Under each shoulder box of a small armoured robot hangs a block that fills out the waist. I want one design for both sides, turned half round about the vertical: 40 a year.

The box's underside is flat and 0.6 mm thick. It has a 1.3 mm round hole and a slot 1.3 × 1.7 mm, 3.8 mm apart in the fore-and-aft direction. The datum is the midpoint between them, on the underside.

Room from there:
- toward the robot's middle 5.9 mm, to the frame;
- outward 4.55 mm, to a cover plate on one side;
- rearward 3.3 mm, to the back cover;
- forward 6.5 mm, to keep a screwdriver's way free;
- down 8.3 mm, where the legs swing.

It is glued to the box's underside and carries nothing. It should be light and look like machinery from front and back.

For a half turn to work, the block must be the same front and back. The rear room of 3.3 mm therefore sets both halves: it is 6.4 mm deep, 3.2 mm each way from the midpoint between the pegs. It is 9.7 mm wide and 7.8 mm high, inside the room on every side.

It is printed in resin and painted. Walls and top are 0.6 mm, and the bottom is open, which saves weight and lets the uncured resin drain.

Two pegs, 1.2 mm thick, stand on top. They are 0.6 mm long, so they end flush with the inside of the box's wall. Either peg fits the round hole or the slot, so the block goes on in both positions.

The detail is repeated on both faces: a panel line 0.15 mm deep, a vent 1.4 × 0.5 mm cut through the wall, and rivet marks. The outer upright edges have 0.4 mm chamfers.

The model, in build123d:

```python
"""Waist block. The brief's datum is at (15.8, 0, 39.8) here; x points outward and z up."""

from build123d import *

ADD, CUT = Mode.ADD, Mode.SUBTRACT
WALL = 0.6
PEG = 1.2
BOX_Z = (39.8, 57.0)
WAIST_X = (10.6, 20.3)
WAIST_DEEP = 6.4
WAIST_BOTTOM = 32.0
WAIST_PEG = (15.8, 1.9)
PLANES = {"x": Plane.YZ, "y": Plane.XZ, "z": Plane.XY}
WAYS = {"x": Vector(1, 0, 0), "y": Vector(0, 1, 0), "z": Vector(0, 0, 1)}


def span(half):
    return (-half, half)


def block(xs, ys, zs, mode=ADD, frame=Location()):
    with Locations(frame * Pos(sum(xs) / 2, sum(ys) / 2, sum(zs) / 2)):
        Box(abs(xs[1] - xs[0]), abs(ys[1] - ys[0]), abs(zs[1] - zs[0]), mode=mode)


def point(axis, at, level):
    return PLANES[axis].from_local_coords((*at, 0)) + WAYS[axis] * level


def rod(axis, at, ends, d, mode=ADD, end_d=None, frame=Location()):
    """A round boss or hole from ends[0] to ends[1], a cone if end_d is given."""
    long, seat = abs(ends[1] - ends[0]), (Align.CENTER, Align.CENTER, Align.MIN)
    with Locations(frame * Plane(point(axis, at, ends[0]), z_dir=WAYS[axis] * (ends[1] - ends[0])).location):
        if end_d is None:
            Cylinder(d / 2, long, align=seat, mode=mode)
        else:
            Cone(d / 2, end_d / 2, long, align=seat, mode=mode)


half = WAIST_DEEP / 2
with BuildPart() as waist:
    block(WAIST_X, span(half), (WAIST_BOTTOM, BOX_Z[0]))
    chamfer(waist.edges().filter_by(Axis.Z).group_by(Axis.X)[-1], 0.4)
    block((WAIST_X[0] + WALL, WAIST_X[1] - WALL), span(half - WALL), (WAIST_BOTTOM, BOX_Z[0] - WALL), CUT)
    for way in (-1, 1):
        rod("z", (WAIST_PEG[0], way * WAIST_PEG[1]), (BOX_Z[0], BOX_Z[0] + WALL), PEG)
        block((15.7, 15.95), (way * half, way * (half - 0.15)), (WAIST_BOTTOM, BOX_Z[0]), CUT)  # panel line
        block((13.3, 14.7), (way * half, way * (half - WALL)), (33.6, 34.1), CUT)  # vent
        for z in (34.0, 34.7):
            rod("y", (19.5, z), (way * half, way * (half - 0.2)), 0.4, CUT)  # rivet marks

result = waist.part
```
